Behind a submerged slurry pump, the shaft's bearings and the back of its seal need a closed room full of oil. The same part helps to carry the pump.

- It spans 490 mm between a flange at the upper end and the pump's back plate at the lower end. Both plates have a 100 mm bore on the shaft's axis.
- Inside lie a 98 mm bearing barrel, along the lower 248 mm, and a 95 mm coupling above it. A 99.95 mm pilot enters 26 mm at the upper end.
- The barrel has oil holes 352 and 455 mm from the flange.
- A parallel discharge pipe, 114.3 mm in diameter, runs 240 mm below.
- Provide for filling, a hose feed and draining, each through a round boss of 24 mm.
- In work the lower end points down by up to 60°.
- Pump and head bend the pair of pipes with 3.5 kN m.
- 12 a year.

Standard 4 inch pipe, 114.3 × 6 mm in S235, suits both jobs. Its 102.3 mm bore leaves about 2 mm of oil all round the 98 mm barrel and clears the pilot by 1.2 mm. It is sawn to 490 mm, drilled, welded between the two plates and painted.

Three 24.2 mm holes take the bosses. The filler is on top, 60 mm from the flange, near the end that is highest in work. The feed is on top at 400 mm, between the barrel's two oil holes. The drain is underneath at 450 mm, close to the low end, and the 126 mm between the two pipes leaves room to reach its plug.

The bending becomes a couple over 240 mm: 3.5 / 0.24 = 14.6 kN along each pipe. On 2,040 mm² of steel that is 7 MPa, so the holes cost no strength that matters.

The model, in CadQuery:

```python
"""Bearing pipe. z runs from the flange at the upper end (z = 0) to the pump's back plate at the lower end; +y is the top side."""

import math
import cadquery as cq

WELD_GAP = 0.2
PIPE_D = 114.3
PIPE_T = 6
PIPE_BORE = PIPE_D - 2 * PIPE_T
PUMP_PIPE_L = 490
PORT_BOSS_D = 24
OIL_ROOM_PORTS = [(90, 60), (90, 400), (270, 450)]  # filler, feed and drain of the 2 l of oil in the upper pump pipe: angle, place along it


def polar(radius, angle):
    return radius * math.cos(math.radians(angle)), radius * math.sin(math.radians(angle))


def pipe(d, wall, length):
    return cq.Workplane("XY").circle(d / 2).circle(d / 2 - wall).extrude(length)


def make_pump_pipe():
    return pipe(PIPE_D, PIPE_T, PUMP_PIPE_L)


OIL_ROOM_BOSSES = [cq.Plane(origin=(*polar(PIPE_BORE / 2, angle), z), xDir=(0, 0, 1), normal=(*polar(1, angle), 0)) for angle, z in OIL_ROOM_PORTS]

room = make_pump_pipe()
for boss in OIL_ROOM_BOSSES:
    room = room.cut(cq.Workplane(boss).circle((PORT_BOSS_D + WELD_GAP) / 2).extrude(2 * PIPE_T, both=True))

result = room
```
